The tether of a pipe crawler pulls on this part, which swings at the hull's rear so that the crawler can be hauled level or lowered nose down. Datum: the hinge axis, across the hull's middle.

- Ears: inner faces 22.4 mm apart. From each, a hollow pin 15.95 across stands 7.5 inward, with an O-ring that seals in this part. Each ear is 24 high, rounded at 12 about the axis, and has a foot on the hull, 6 thick and 52 high.
- Hull: rear face 25.4 ahead of the axis. Its top edge, bevelled by 3, is 36 above the axis.
- Travel: stopped by the hull when level, and again at 105 degrees up.
- Tether socket: M20 x 1.5 thread, 10 long, pointing straight back when level, with a 27 mm hexagon. Two power cores and two twisted pairs, each up to 2 mm across, run from it into the two pins, through gas at 1 bar.
- Load: 1,500 N along the tether.
- Sewage, grit, knocks.
- 150 a year.

All 1,500 N passes through this piece, and it stands in sewage, so it is stainless. The grade chosen, 303, turns easily, but its sulphur lets it pit in sewage, and a pit under an O-ring leaks: the bar must be changed to 316 before the part is made. It is turned to 32 mm, then its front is milled to a 22 mm square knuckle that fits between the ears with 0.2 a side.

One 16 mm bore runs right through the knuckle, so both pins share a true axis. Beside it 3 mm of wall remains above and below. Over the 14.6 mm that the pins fill, that gives 1,500 / (2 x 3 x 14.6) = 17 MPa.

A 10 mm bore leads the cores from the socket's thread to the hinge axis, where they part into the pins.

The knuckle's end is cut away on a slope, except for a heel 6 mm high at the bottom. The heel rests on the hull and holds the tail level; the slope lets the knuckle turn past the hull. At 105 degrees the round body leans on the hull's top edge, so no separate stop is needed.

CAD program (FreeCAD, mm):

```python
"""Tail swivel."""

import FreeCAD as App
import Part
from FreeCAD import Vector
from math import cos, radians, sin

LEFT, RIGHT = 1, -1
SIDES = (LEFT, RIGHT)
LEAD_IN = 0.5
HULL_TOP = 36
EDGE = 1.5
TAIL_RANGE, SWIVEL_D, SWIVEL_BODY, KNUCKLE, HEEL_H = 105, 32, (16, 42), 22, 6
TAIL_LEAN = radians(TAIL_RANGE - 90)
TAIL_PIVOT = round((SWIVEL_D / 2 + (HULL_TOP - 2 * EDGE) * sin(TAIL_LEAN)) / cos(TAIL_LEAN), 1)  # raised, it leans on the hull's top edge
TAIL_PIN_D = 16
TAIL_PIN_BORE = 10
SOCKET_D, SOCKET_DEPTH, SOCKET_PITCH = 20, 13, 1.5


def socket_tap():
    """The tether socket's thread, and what is drilled ahead of its tap."""
    top = SWIVEL_BODY[1]
    d = round(SOCKET_D - SOCKET_PITCH + 0.01, 1)
    depth = SOCKET_DEPTH + 2 * SOCKET_PITCH
    point = 0.3 * d
    return [
        Part.makeCylinder(SOCKET_D / 2, SOCKET_DEPTH, Vector(0, 0, top - SOCKET_DEPTH)),
        Part.makeCylinder(d / 2, depth, Vector(0, 0, top - depth)),
        Part.makeCone(0, d / 2, point, Vector(0, 0, top - depth - point)),
    ]


def pin_bore():
    """The pivot pin's bore through the knuckle, with a lead-in at both mouths."""
    r = TAIL_PIN_D / 2
    tools = [Part.makeCylinder(r, KNUCKLE, Vector(-KNUCKLE / 2, 0, 0), Vector(1, 0, 0))]
    for s in SIDES:
        tools.append(Part.makeCone(r + LEAD_IN, r, LEAD_IN, Vector(s * KNUCKLE / 2, 0, 0), Vector(-s, 0, 0)))
    return tools


def heel_slope():
    """What is cut off the knuckle, so that only its heel reaches the hull."""
    corners = [
        Vector(-KNUCKLE, HEEL_H - KNUCKLE / 2, -TAIL_PIVOT),
        Vector(-KNUCKLE, KNUCKLE / 2, -TAIL_PIVOT),
        Vector(-KNUCKLE, KNUCKLE / 2, -TAIL_PIN_D / 2),
    ]
    slope = Part.Face(Part.makePolygon(corners + corners[:1]))
    return slope.extrude(Vector(2 * KNUCKLE, 0, 0))


def make_tail_swivel():
    """Carries the tether socket. Level, its heel rests on the hull; it swings up for lowering. Origin on the pivot; z points aft, y up."""
    bottom, top = SWIVEL_BODY
    body = Part.makeCylinder(SWIVEL_D / 2, top - bottom, Vector(0, 0, bottom))
    rim = [e for e in body.Edges if abs(e.CenterOfMass.z - top) < 0.001]
    body = body.makeChamfer(1, rim)

    knuckle = Part.makeBox(KNUCKLE, KNUCKLE, bottom + TAIL_PIVOT, Vector(-KNUCKLE / 2, -KNUCKLE / 2, -TAIL_PIVOT))
    swivel = body.fuse(knuckle).removeSplitter()

    swivel = swivel.cut(Part.makeCylinder(TAIL_PIN_BORE / 2, top))
    for tool in [*socket_tap(), heel_slope(), *pin_bore()]:
        swivel = swivel.cut(tool)
    return swivel.removeSplitter()


result = make_tail_swivel()
Part.show(result)
```
